Under each jaw of a rail clamp hangs a slanted beam that carries two rollers. Two ribs per jaw brace the beam against the deck above and hold its slope during welding.

- Deck underside: flat, 76 mm below the hinge axis.
- Beam's upper face: starts at the deck underside 49 mm from the clamp's middle plane and falls outward at 45°. Its lower edge is 127 mm from the middle plane.
- A weld runs along the corner where beam and deck meet.
- Proof load for each rib: 9.8 kN down and 3.6 kN outward, acting 30 mm from the middle plane and 133 mm below the hinge axis.

Outdoor use, painted with the jaw. The fabricator needs 240 a year.

A triangle is the shape that fixes an angle, so the rib fills the wedge between deck and beam. Both legs are 77 mm long and its long edge lies at 45°. Pushed against both plates, it sets the beam's slope without measuring. It ends 126 mm from the middle plane, just inside the beam's edge.

The inner corner is cut back 15 mm along both edges, to pass over the weld between beam and deck. That leaves 62 mm on the deck.

The proof load bends the joint with 9.8 × 65 + 3.6 × 57 = 0.84 kN·m. If the rib took all of it in 12 mm plate, the stress would be 0.84 × 10⁶ / (12 × 62² / 6) = 109 MPa, plus 13 from the direct load. S355 yields at 355. The beam's own weld shares the work.

It is cut flat from plate and needs no machining.

The model, in build123d:

```python
"""Beam rib."""

from math import cos, radians, sin, tan
from build123d import *

PLATE = 12
DECK_T = 30
DECK_TOP = -46
DECK_UNDER = DECK_TOP - DECK_T
ROLLER_TILT = 45
BEAM_FACE = -19
BEAM_ROOT = (BEAM_FACE * cos(radians(ROLLER_TILT)) - DECK_UNDER) / sin(radians(ROLLER_TILT))
RIB_X = 126
RIB_SNIPE = 15
RIB_ROOT = (Rot(0, ROLLER_TILT, 0) * Pos(BEAM_ROOT, 0, BEAM_FACE)).position.X


def corners(sketch, *points):
    return [sketch.vertices().sort_by_distance((*p, 0))[0] for p in points]


foot = DECK_UNDER - (RIB_X - RIB_ROOT) * tan(radians(ROLLER_TILT))
with BuildPart() as plate:
    with BuildSketch() as outline:
        Polygon((RIB_ROOT, DECK_UNDER), (RIB_X, foot), (RIB_X, DECK_UNDER), align=None)
        chamfer(corners(outline, (RIB_ROOT, DECK_UNDER)), RIB_SNIPE)  # a snipe over the beam's weld
    extrude(amount=PLATE)

result = plate.part
```
